Three wires, each 1.5 mm thick, run side by side through the hollow shaft of a robot wrist and twist as the joint turns, up to a full turn either way. Just before they reach the circuit board they need an anchor, so that the twist never gets to their plugs. The place for it is a round plastic cup, Ø13.4 at the bottom and Ø13.8 at the top, about 13.5 mm deep, which doesn't turn. The harness arrives with its plugs already on, and these are far too big for a hole that fits the wires. Make it removable by hand. Quantity: 12,000 a year.

The plugs rule out threading the wires through a hole, so the bush has to open. It is a rubber disc with a slot for the wires and a 0.7 mm slit from the slot to the edge; it goes round the finished harness from the side.

The cup does the clamping. The disc is Ø14.2, 0.4 mm a side over the cup's bottom. Pushing it in shortens the circumference by about 2.5 mm, more than the slit's width, so slit and slot close on the wires. No tie or screw is needed. But a plain disc couldn't be pulled out by hand: its top lies 10.5 mm down a cup less than 14 mm wide, where fingers get no hold, and pulling on the wires would strain them. So it has two Ø1.5 holes, 4 mm apart, in a line 4 mm off the middle on the side away from the slit, and through them a loop of 1 mm cord that stands 10 mm out of the cup. One hand pulls the loop while the other holds the wires still. The cord is knotted above the disc, clear of the twisting wires below, and the disc goes in with the loop on the side away from the plugs, so that the wires don't bend over it.

The slot is 4.9 × 1.5 mm, for three wires with 0.2 mm between them. Lying flat in a row, they can't roll in the hole as they would in a round one.

The outline is the same right through, so it is cut from 3 mm NBR sheet by water jet. A steel-rule die won't do: its rules are about 0.7 mm thick themselves, and can't take out a strip as narrow as the slit.

The model, in CadQuery:

```python
"""Small wire bush."""

import cadquery as cq


class SMALL:
    link_wire = 1.5
    guide_r = 6.4


WIRE_GAP = 0.2
BUSH_THICK, BUSH_SQUEEZE, BUSH_SLIT = 3, 0.4, 0.7  # squeezed by the guide's cup, slot and slit close on the wires
LOOP_AT, LOOP_WIDE, LOOP_HOLE = 4, 4, 1.5  # two holes for the loop of cord that pulls the bush out of the cup


def wires_wide(s):
    """The three link wires side by side."""
    return 3 * s.link_wire + 2 * WIRE_GAP


def bush_r(s):
    return s.guide_r + 0.3 + BUSH_SQUEEZE


s = SMALL

slit = (
    cq.Workplane("XY")
    .center(-(bush_r(s) + 1) / 2, 0)
    .rect(bush_r(s) + 1, BUSH_SLIT)
    .extrude(BUSH_THICK)
)

result = (
    cq.Workplane("XY")
    .circle(bush_r(s))
    .slot2D(wires_wide(s), s.link_wire, 90)
    .pushPoints([(LOOP_AT, -LOOP_WIDE / 2), (LOOP_AT, LOOP_WIDE / 2)])
    .circle(LOOP_HOLE / 2)
    .extrude(BUSH_THICK)
    .cut(slit)
)
```
